A glass lifter's frame turns about a hub and must lock against turning. A sprung pin on the fixed side drops into this plate, which turns with the frame.

Interfaces, from the hub's axis:
- It lies flat between the frame's 6 mm plate and the bearing housing's flange.
- The housing's 82 mm spigot passes through it.
- Six M8 screws on a 104 mm circle clamp the stack. Two 8 mm dowels on the same circle, 30 degrees from a screw, carry the torque.
- The lock pin is 13.92 mm in diameter, hardened, at 82 mm radius. It enters from the frame plate's side, with 7 mm at full diameter.
- Hose blocks begin 112 mm from the axis.

Duty: lock at every quarter turn at least, against 196 N·m. The pin is often let go early and strikes a hole's edge as it drops in while the frame turns. 200 plates a year.

A pin that drops in on the move would soon round off the holes' edges in mild steel, so this plate is 450 HB wear steel, 10 mm thick. Its outline is laser-cut and the lock holes are drilled.

Eight 15 mm holes at 82 mm radius lock the frame every 45 degrees, twice as often as asked. They are about 1.1 mm wider than the pin, so it drops in while the frame is moving. The price is some 0.4 degrees of play each way.

At the lock, 196 N·m makes 196 / 0.082 = 2.4 kN. The 200 mm outside diameter leaves 10.5 mm of steel beyond each hole and stays 12 mm clear of the hose blocks.

The dowels take 196 / 0.104 = 1.9 kN each, or 37 MPa in shear. Their holes are reamed together with the frame plate's and are 7.97 mm here, so the dowels stay pressed into the harder plate. The screws have 9 mm clearance holes and only clamp.

The part in CadQuery (millimetres):

```python
"""Index plate."""

import cadquery as cq

INDEX_RADIUS, INDEX_COUNT, INDEX_HOLE = 82, 8, 15
INDEX_D, INDEX_T = 200, 10
HUB_BOLT_RADIUS = 52
HUB_BOLTS = 6
DOWEL_PRESS = 7.97
HUB_DOWEL_ANGLE = 30
HOUSING_PILOT = 82
CLEAR = {3: 3.4, 4: 4.5, 5: 5.5, 6: 6.6, 8: 9}


def hub_holes(plate, index_hole, dowel_hole):
    """The pilot, bolt, dowel and lock holes; the frame's 6 mm plate has them in the same places."""
    return (
        plate.faces(">Z")
        .workplane()
        .hole(HOUSING_PILOT + 2 * 0.15)
        .polarArray(HUB_BOLT_RADIUS, 0, 360, HUB_BOLTS)
        .hole(CLEAR[8])
        .polarArray(HUB_BOLT_RADIUS, HUB_DOWEL_ANGLE, 360, 2)
        .hole(dowel_hole)
        .polarArray(INDEX_RADIUS, 0, 360, INDEX_COUNT)
        .hole(index_hole)
    )


plate = cq.Workplane("XY").circle(INDEX_D / 2).extrude(INDEX_T)

result = hub_holes(plate, INDEX_HOLE, DOWEL_PRESS)
```
